A dark panel dresses the right side of a robotic pool cleaner and shades the track below it. Places are given rearward from the front wheel's axis, then up the shell's flat side from its lower edge.
- The side leans in by 10 degrees and is 3 mm thick. Three 5 mm holes for 3.9 mm screws, driven from inside, lie at (115, 17), (165, 50) and (222, 22).
- A water outlet with a rim 66 × 60 mm is centred at (94, 69). Keep clear of it, with 4.5 mm for a lip of the shell.
- A white flare of the shell ends at 19.7, and the panel should carry its line on. The flare's outer face is there about 12 mm out from the leaning side, and lies 3 to 13 mm up.
- The track's outer face is 41 mm out from the shell's lower edge and must touch walls first. Its lugs pass at least 5 mm below that edge.
- No working load, but knocks, full sun and pool water.
- 30,000 a year.

Colour that lasts in the sun points to ASA, injection moulded. The outline is an L: it starts at 20, just behind the flare, stays at most 31 mm high under the outlet, save for a 16 mm fillet that reaches 35 mm at the rim's rear end, and rises to 99 mm behind it from 132 on.

The section bulges most near its foot, up to 27 mm from the leaning side. That puts its edge about 25 mm out from the shell's lower edge, so it covers much of the track and stays 16 mm inside the track's outer face.

The panel carries the line of the flare's outer face on. With the full bulge at 20, its edge would stand 23 to 24 mm out from the leaning side, some 11 mm further than the flare, and make a step. So its front end comes in to about 12 mm there, within 1.5 mm of the flare's face, and widens to 25 mm by 70. Ahead of that it shades less of the track.

Everything draws square to the shell's side: outline, hollow and screw bosses. Two plates therefore make it, without slides. The wall is about 3 mm over the bulge and 2.2 to 2.3 mm at the foot. Three 8 mm bosses reach down to the shell's face at the given holes. A 13 mm screw through the 3 mm shell finds 10 mm of boss, and no screw head shows outside.

The part in build123d (millimetres):

```python
"""Right trim."""

import math
from bisect import bisect
from functools import cache
from build123d import *

DRAFT = 0.6
SHUT_OFF = 3  # the draft where steel shuts on steel
THIN = 2.5
PILOT_D = 3.1
BOSS_D = 8.4
TRIM = [(20, 2, 0.6), (20, 24, 5), (70, 31, 40), (132, 31, 16), (132, 99, 6), (262, 92, 22), (266, 2, 0.6)]
TRIM_BULGE = [
    (10, (12.5, 9), (21, 2), (17, 4.5)),  # so that the edge is about 12 out at 20, like the flare ahead of it
    (60, (12, 24), (23, 8), (30, 5)),
    (110, (11, 26), (30, 17), (55, 10)),
    (160, (10, 27), (35, 20.5), (70, 11.5)),
    (220, (10.5, 26), (33, 19), (62, 10)),
    (280, (12, 22), (24, 11), (40, 6)),
]
TRIM_TOP, TRIM_LIP = (110, 4), 2.5
TRIM_SCREWS = [(115, 17), (165, 50), (222, 22)]


def tan(angle):
    return math.tan(math.radians(angle))


def outline(points, inset=0, z=0):
    """The closed wire through corners (x, y, radius), moved inward by inset."""
    spots = [Vector(p[0], p[1], z) for p in points]
    sense = math.copysign(1, sum(a.cross(b).Z for a, b in zip(spots, spots[1:] + spots[:1])))
    ends = []
    for k, spot in enumerate(spots):
        come, go = (spot - spots[k - 1]).normalized(), (spots[(k + 1) % len(spots)] - spot).normalized()
        turn = math.atan2(come.cross(go).Z, come.dot(go)) * sense
        inward = Vector(0, 0, sense).cross(come + go).normalized()
        spot += inward * (inset / math.cos(turn / 2))
        radius = points[k][2] if len(points[k]) > 2 else 0
        radius = radius and max(radius - inset * math.copysign(1, turn), 0.3)
        reach = radius * abs(math.tan(turn / 2))
        middle = spot + inward * math.copysign(radius * (1 / math.cos(turn / 2) - 1), turn)
        ends.append((spot - come * reach, middle, spot + go * reach) if radius else (spot,))
    edges = []
    for end, following in zip(ends, ends[1:] + ends[:1]):
        edges += [Edge.make_three_point_arc(*end)] if len(end) > 1 else []
        edges.append(Edge.make_line(end[-1], following[0]))
    return Wire(edges)


def drafted(points, z0, z1, draft=DRAFT, inset=0):
    """An outline at z0, extruded to z1 and narrowing on the way."""
    if not draft:
        return Solid.extrude(Face(outline(points, inset, z0)), (0, 0, z1 - z0))
    return Solid.make_loft([outline(points, inset, z0), outline(points, inset + abs(z1 - z0) * tan(draft), z1)], True)


def post(diameter, z0, z1, at=(0, 0), draft=DRAFT):
    """A boss, pin or bore that has its diameter at z0 and narrows toward z1."""
    plane, height = Plane((*at, z0), z_dir=(0, 0, z1 - z0)), abs(z1 - z0)
    if not draft:
        return Solid.make_cylinder(diameter / 2, height, plane)
    return Solid.make_cone(diameter / 2, diameter / 2 - height * tan(draft), height, plane)


def pilot(z0, z1, at=(0, 0), diameter=PILOT_D):
    """The hole for a thread-forming screw, with a lead-in at z0."""
    way, r = math.copysign(1, z1 - z0), diameter / 2
    taper = abs(z1 - z0) / 2 * tan(DRAFT)
    return Pos(*at) * turned([(0, z0), (r + 0.6, z0), (r + taper, z0 + way * 0.6), (r - taper, z1), (0, z1)])


def turned(points):
    """A section (radius, z) revolved about Z."""
    return Solid.revolve(Plane.XZ * Face(outline(points)), 360, Axis.Z)


def faired(rows, count=16):
    """Rows at even steps of their first number, on natural cubic splines through the given rows."""
    stations = [row[0] for row in rows]
    steps = [b - a for a, b in zip(stations, stations[1:])]

    def fair(column):
        if isinstance(column[0], (tuple, list)):
            return list(zip(*map(fair, zip(*column))))
        rates, bends = [(b - a) / h for a, b, h in zip(column, column[1:], steps)], [0] * len(rows)
        for k in [*range(1, len(steps))] * 30:
            bends[k] = (3 * (rates[k] - rates[k - 1]) - (steps[k - 1] * bends[k - 1] + steps[k] * bends[k + 1]) / 2) / (steps[k - 1] + steps[k])
        values = []
        for i in range(count):
            station = stations[0] + sum(steps) * i / (count - 1)
            k = min(bisect(stations, station), len(steps)) - 1
            t = (station - stations[k]) / steps[k]
            values.append(column[k] + t * steps[k] * rates[k] - t * (1 - t) * steps[k] ** 2 * ((2 - t) * bends[k] + (1 + t) * bends[k + 1]) / 6)
        return values

    return fair(rows)


def trim_bulge(inset=0):
    sections = []
    for y, lip, first, second in faired(TRIM_BULGE, 11):
        curve = [Vector(y, up - 0.8 * inset, out - inset) for up, out in (lip, first, second, TRIM_TOP)]
        foot = Vector(y, -8, curve[0].Z - TRIM_LIP)
        rest = Wire.make_polygon([curve[-1], (y, curve[-1].Y, -10), (y, -8, -10), foot, curve[0]], close=False)
        sections.append(Wire([Edge.make_bezier(*curve), *rest.edges()]))
    return Solid.make_loft(sections)


def trim_room(inset):
    return trim_bulge(inset) & drafted([(y, up - 6 * (up < 5), r) for y, up, r in TRIM], -1, 35, SHUT_OFF, inset - 0.3)


@cache
def make_right_trim():
    """The dark side panel with its flare over the track."""
    with BuildPart() as trim:
        add(trim_bulge() & drafted(TRIM, 0, 35, 1.5))
        add(trim_room(THIN), mode=Mode.SUBTRACT)
        add([post(BOSS_D - 0.4, 0, 30, at, -DRAFT) & trim_bulge(1) for at in TRIM_SCREWS])
        add([pilot(0, 24, at) & trim_bulge(THIN - 0.3) for at in TRIM_SCREWS], mode=Mode.SUBTRACT)
    return trim.part


result = make_right_trim()
```
